Needed: 100 trays a year to carry a drone's electronics between two frames 489 mm apart. Measure from the front frame's face and the middle line. The front frame has two slots for tabs 24 × 3 at ±45, the rear frame one in the middle. The body narrows from 135 each side to 55. Four M4 damper studs stand on a 58 × 94 pattern centred at 69, and a circuit board's four M3 posts on 76 × 96 centred at 192. A motor controller, 32 wide, hangs through the tray from 377 to 441 with its fins in the cooling air below; its M3 holes are at ±21, at 387 and 416. Cables cross from below at about 269. Behind them a radio, a servo regulator and a receiver are taped on top side by side, from 294 to 350 and up to 54 from the middle line. Two upright stiffeners, 3 mm thick, are bonded underneath from ±60 at the front to ±39 at the rear, each with two tabs 24 long, 300 apart. All the units together weigh under 0.5 kg.

The load is light, and the stiffeners below give the depth, so the tray itself can be a flat sheet: 3 mm birch plywood, laser-cut and varnished. Every hole comes from the same cut, so the units line up without drilling.

The outline tapers with the body, from 144 mm wide at the front to 88 at the rear. Two tabs in front and one behind drop into the frames.

The stiffeners' slots are roomy, 3.6 mm for a 3 mm sheet, because those parts are bonded along their top edges and the slots only place them. The controller's window is 33 × 66, half a millimetre clear at each side and one at each end. The case passes through, and its flange rests on the rim. A 68 × 32 window lets the cables up. Two 56 mm holes, under the dampers' plate and the board, take out weight where nothing is fixed.

The part in FreeCAD (millimetres):

```python
"""Avionics tray. y runs aft, and the front frame's face is at y = 343; x = 0 is the middle line, z = 0 the middle of the sheet."""

import math
import FreeCAD as App
import Part
from FreeCAD import Vector

PLAY = 0.15
PLY = 3
TAB = 24
BAY_END_Y = 341.5
TAIL_FRAME_Y = 833.5
TRAY_TAB_X = 45
BEARER_X = 60
BEARER_TOE = 2.5
BEARER_TAB_PITCH = 300
PILOT_Y = 412
DAMPER_PITCH = (58, 94)
BOARD_Y = 535
BOARD_HOLES = (76, 96)
TRAY_WINDOW_Y = 612
PUSHER_ESC_Y = 742
ESC, ESC_END, ESC_SCREW_X, ESC_SCREW_YS = (32, 64, 16), 22, 21, (-17, 12)
Z = Vector(0, 0, 1)


def block(u0, u1, v0, v1):
    """A rectangle through the thickness of the sheet."""
    return Part.makeBox(u1 - u0, v1 - v0, PLY, Vector(u0, v0, -PLY / 2))


def window(u0, u1, v0, v1, radius=0):
    """The tool for a cut-out."""
    tool = block(u0, u1, v0, v1)
    if radius:
        tool = tool.makeFillet(radius, [e for e in tool.Edges if e.BoundBox.ZLength > PLY / 2])
    return tool


def slots(places, width, height):
    w, h = width + 2 * PLAY, height + 2 * PLAY
    return [block(x - w / 2, x + w / 2, y - h / 2, y + h / 2) for x, y in places]


def holes(places, d):
    return [Part.makeCylinder(d / 2, PLY, Vector(x, y, -PLY / 2)) for x, y in places]


def grid(width, length, x=0, y=0):
    return [(x + i * width / 2, y + j * length / 2) for i in (1, -1) for j in (1, -1)]


def tabs(places, width=TAB, height=2 * PLY):
    return [block(x - width / 2, x + width / 2, y - height / 2, y + height / 2) for x, y in places]


DAMPERS = grid(*DAMPER_PITCH, y=PILOT_Y)
BOARD_POSTS = grid(*BOARD_HOLES, y=BOARD_Y)
# the ESC is turned half round, so its own x and y run backwards
ESC_HOLES = [(-x, PUSHER_ESC_Y - y) for y in ESC_SCREW_YS for x in (-ESC_SCREW_X, ESC_SCREW_X)]
TRAY_SPAN, BEARER_SLOPE = TAIL_FRAME_Y - BAY_END_Y - PLY, math.tan(math.radians(BEARER_TOE))
BEARER_LINES = [
    App.Placement(
        Vector(side * (BEARER_X - BEARER_SLOPE * TRAY_SPAN / 2), (BAY_END_Y + TAIL_FRAME_Y) / 2, 0),
        App.Rotation(Z, side * BEARER_TOE),
    )
    for side in (1, -1)
]

front, back = BAY_END_Y + PLY / 2, TAIL_FRAME_Y - PLY / 2
corners = [(-72, front), (72, front), (64, 690), (44, back), (-44, back), (-64, 690)]
outline = Part.makePolygon([Vector(x, y, -PLY / 2) for x, y in corners + corners[:1]])
tray = Part.Face(outline).extrude(Z * PLY)
tray = tray.multiFuse(tabs([(-TRAY_TAB_X, front), (TRAY_TAB_X, front), (0, back)])).removeSplitter()

cuts = []
for line in BEARER_LINES:
    bearer_slots = slots([(0, way * BEARER_TAB_PITCH / 2) for way in (-1, 1)], PLY + 2 * PLAY, TAB + 2 * PLAY)  # roomy: the bearers are bonded by their top edges
    cuts += [slot.transformed(line.toMatrix()) for slot in bearer_slots]
cuts += holes(DAMPERS, 4.5)
cuts += holes(BOARD_POSTS, 3.4)
cuts += holes(ESC_HOLES, 3.4)
cuts += holes([(0, PILOT_Y), (0, BOARD_Y)], 56)
cuts.append(window(-34, 34, TRAY_WINDOW_Y - 16, TRAY_WINDOW_Y + 16, 8))
cuts.append(window(-ESC[0] / 2 - 0.5, ESC[0] / 2 + 0.5, PUSHER_ESC_Y - ESC_END - 1, PUSHER_ESC_Y - ESC_END + ESC[1] + 1))

result = tray.cut(cuts)
Part.show(result)
```
